A servo motor's power connector needs a stand on top of the housing, because it reaches too deep for the housing's wall. Heights are from the housing's flat top.
- Flat on the housing: 53.3 mm wide. Four M3 threads, 4.7 mm deep, at the corners of 45 x 25 mm take M3 x 8 screws with toothed washers.
- Connector: flange 38.1 mm square and 2.5 mm thick, four M3 x 8 screws 29.4 mm apart, body 28.6 mm across. With its solder cups it reaches 11 mm below the flange.
- Under it, four leads of 1.9 mm need room to bend, over an earth screw whose head is 5.6 mm high. The screw stands 9 mm ahead of the stand's middle and 9 mm to one side. Three of the leads go into the housing through a slot with round ends, 26 mm across and 11 mm long, centred 11.5 mm behind the middle. The stand's hollow must take in both.
- Gaskets of 1 mm lie under the stand and under the connector. Each should be squeezed to 0.8 mm.
- Housing, stand and connector must be joined metal to metal as an earth path.
- The connector's flange may sit at most 37 mm up.
- Hosed down; 20,000 a year.

A hollow box with a flanged foot suits die casting, here in A380. The top is then faced and the threads cut.

The body is 41.5 mm square and 23.7 high. With both gaskets the connector sits 25.3 mm up, so its cups end 14.3 mm above the housing. That leaves almost 9 mm over the earth screw for the leads.

Walls are 3 to 4.5 mm at the foot, and the roof is 5 mm. The hollow leaves a thick post in each corner, which gives the connector's blind M3 threads their depth. It takes in the earth screw with room to spare, but the slot only just: the rear posts, rounded to 3 mm, clear its ends by 0.1 mm. The foot is 53 mm wide and 2.7 thick; scallops of radius 4 in the body's sides make room for its screw heads.

Round lands 0.8 mm high stand at all eight screws and pass through the gaskets. They set the squeeze and, kept free of paint, carry the earth. The foot's spot faces are bare too, so the toothed washers bite into metal.

The model, in FreeCAD:

```python
"""Pedestal. z = 0 is the underside of its foot, 0.8 above the housing's flat top; y runs to the motor's rear."""

import math
import FreeCAD as App
import Part
from FreeCAD import Vector

DRAFT = 1
CORE_DRAFT = 2
STOCK = 0.5  # on die-cast faces that are machined
PITCH = {3: 0.5, 4: 0.7, 5: 0.8, 6: 1}
CLEARANCE = {3: 3.4, 4: 4.5, 5: 5.5, 6: 6.6}
DRILL_POINT = 140
GASKET_GAP = 0.8
PEDESTAL_W, PEDESTAL_H, PEDESTAL_R = 41.5, 23.7, 3.5
PEDESTAL_WALL, PEDESTAL_ROOF = 3, 5
FOOT_W, FOOT_T, FOOT_R = 53, 2.7, 2
FOOT_SEAT_D, FOOT_SEAT = 7, 2.5  # spot faces for the toothed washers, masked from the paint
FOOT_HOLES = (45, 25)
LAND_D = 5.2
SCALLOP_R = 4
RAMP_H = 5
SOCKET_HOLES = 29.4
SOCKET_CUTOUT = 29
POST_THREAD = (3, 5.7, 6.5)


def corners(across, along):
    return [(sx * across / 2, sy * along / 2) for sx, sy in ((1, 1), (-1, 1), (-1, -1), (1, -1))]


def lean(height, angle=DRAFT):
    return height * math.tan(math.radians(angle))


SOCKET_SCREWS = corners(SOCKET_HOLES, SOCKET_HOLES)
FOOT_SCREWS = corners(*FOOT_HOLES)


def outline(points, z=0, inset=0):
    """A wire at height z from counterclockwise corners (x, y, radius), moved inwards by inset."""
    ends = []
    for i, (x, y, radius) in enumerate(points):
        before, after = points[i - 1], points[(i + 1) % len(points)]
        n1 = Vector(before[1] - y, x - before[0], 0).normalize()
        n2 = Vector(y - after[1], after[0] - x, 0).normalize()
        side = 1 if n1.cross(n2).z > 0 else -1  # -1 at a re-entrant corner
        centre = Vector(x, y, z) + (n1 + n2) * (side * radius / (1 + n1.dot(n2)))
        reach = side * radius - inset
        ends.append([centre - n * reach for n in (n1, (n1 + n2).normalize(), n2)])
    edges = []
    for i, (start, middle, end) in enumerate(ends):
        edges.append(Part.Arc(start, middle, end).toShape())
        edges.append(Part.LineSegment(end, ends[(i + 1) % len(ends)][0]).toShape())
    return Part.Wire(edges)


def drafted(points, height, taper):
    """A solid that rises from z = 0 and narrows by the taper."""
    return Part.makeLoft([outline(points), outline(points, height, lean(height, taper))], True, True)


def rounded_rectangle(across, along, radius):
    return [(x, y, radius) for x, y in corners(across, along)]


def slot(x, y, z, length, radius):
    """A wire around a slot along x, with length between its centres."""
    a, b = x - length / 2, x + length / 2
    return Part.Wire([
        Part.LineSegment(Vector(b, y + radius, z), Vector(a, y + radius, z)).toShape(),
        Part.Arc(Vector(a, y + radius, z), Vector(a - radius, y, z), Vector(a, y - radius, z)).toShape(),
        Part.LineSegment(Vector(a, y - radius, z), Vector(b, y - radius, z)).toShape(),
        Part.Arc(Vector(b, y - radius, z), Vector(b + radius, y, z), Vector(b, y + radius, z)).toShape(),
    ])


def tapped_hole(size, threaded, drilled):
    """The room of a tapped hole that runs down from z = 0."""
    core = (size - PITCH[size]) / 2
    points = [(0, 0), (size / 2, 0), (size / 2, -threaded), (core, -threaded), (core, -drilled), (0, -drilled - lean(core, 90 - DRILL_POINT / 2)), (0, 0)]
    section = Part.Face(Part.makePolygon([Vector(r, 0, z) for r, z in points]))
    return section.revolve(Vector(0, 0, 0), Vector(0, 0, 1), 360)


def pedestal_room():
    """Corners of the pedestal's hollow at its foot: a square with a screw post in each corner."""
    half, post = PEDESTAL_W / 2 - PEDESTAL_WALL, SOCKET_HOLES / 2 - 2
    quarter = [(half - 1.5, -post + 3, 2), (half - 1.5, post - 3, 2), (post, post, 3), (post, half, 2), (-post, half, 2), (-post, post, 3)]
    return quarter + [(-x, -y, radius) for x, y, radius in quarter]


def pedestal_casting():
    """The pedestal as it leaves the die, which parts under its foot."""
    top = PEDESTAL_H + GASKET_GAP + STOCK
    casting = drafted(rounded_rectangle(PEDESTAL_W, PEDESTAL_W, PEDESTAL_R), top, 1.5)

    # ramps between the screws
    low = (FOOT_W - 2) / 2
    high = low - (RAMP_H + 1) / math.tan(math.radians(48))
    y = FOOT_HOLES[1] / 2 - 1
    ramp = [(-low, FOOT_T), (low, FOOT_T), (high, FOOT_T + RAMP_H + 1), (-high, FOOT_T + RAMP_H + 1), (-low, FOOT_T)]
    ramps = Part.Face(Part.makePolygon([Vector(x, -y, z) for x, z in ramp])).extrude(Vector(0, 2 * y, 0))
    casting = casting.fuse(ramps).removeSplitter()

    # room for the screw heads
    scallops = []
    for x, y in FOOT_SCREWS:
        middle = x + math.copysign(3, x)
        scallops.append(Part.makeLoft([
            slot(middle, y, FOOT_T, 6, SCALLOP_R),
            slot(middle, y, FOOT_T + top, 6, SCALLOP_R + lean(top)),
        ], True, True))
    casting = casting.cut(scallops)

    foot = drafted(rounded_rectangle(FOOT_W, PEDESTAL_W + 0.5, FOOT_R), FOOT_T, CORE_DRAFT + 1)
    casting = casting.fuse(foot).removeSplitter()
    lands = [Part.makeCone(LAND_D / 2 + 0.1, LAND_D / 2, GASKET_GAP, Vector(x, y, 0), Vector(0, 0, -1)) for x, y in FOOT_SCREWS]
    casting = casting.fuse(lands).removeSplitter()

    ceiling = PEDESTAL_H - PEDESTAL_ROOF
    room = drafted(pedestal_room(), ceiling, CORE_DRAFT + 0.5)
    room = room.makeFillet(0.8, [e for e in room.Edges if abs(e.CenterOfMass.z - ceiling) < 1e-6])
    casting = casting.cut(room)

    radius = SOCKET_CUTOUT / 2 + 0.4
    depth = top - ceiling
    return casting.cut(Part.makeCone(radius - lean(depth, 3.5), radius, depth, Vector(0, 0, ceiling)))


pedestal = pedestal_casting()
pedestal = pedestal.cut(Part.makeBox(FOOT_W, FOOT_W, 10, Vector(-FOOT_W / 2, -FOOT_W / 2, PEDESTAL_H)))
lands = [Part.makeCylinder(LAND_D / 2, GASKET_GAP, Vector(x, y, PEDESTAL_H)) for x, y in SOCKET_SCREWS]
pedestal = pedestal.fuse(lands).removeSplitter()

holes = []
for x, y in FOOT_SCREWS:
    holes.append(Part.makeCylinder(CLEARANCE[3] / 2, FOOT_T + GASKET_GAP, Vector(x, y, -GASKET_GAP)))
    holes.append(Part.makeCylinder(FOOT_SEAT_D / 2, FOOT_T - FOOT_SEAT, Vector(x, y, FOOT_SEAT)))
for x, y in SOCKET_SCREWS:
    holes.append(tapped_hole(*POST_THREAD).translated(Vector(x, y, PEDESTAL_H + GASKET_GAP)))
for hole in holes:
    pedestal = pedestal.cut(hole)

result = pedestal
Part.show(result)
```
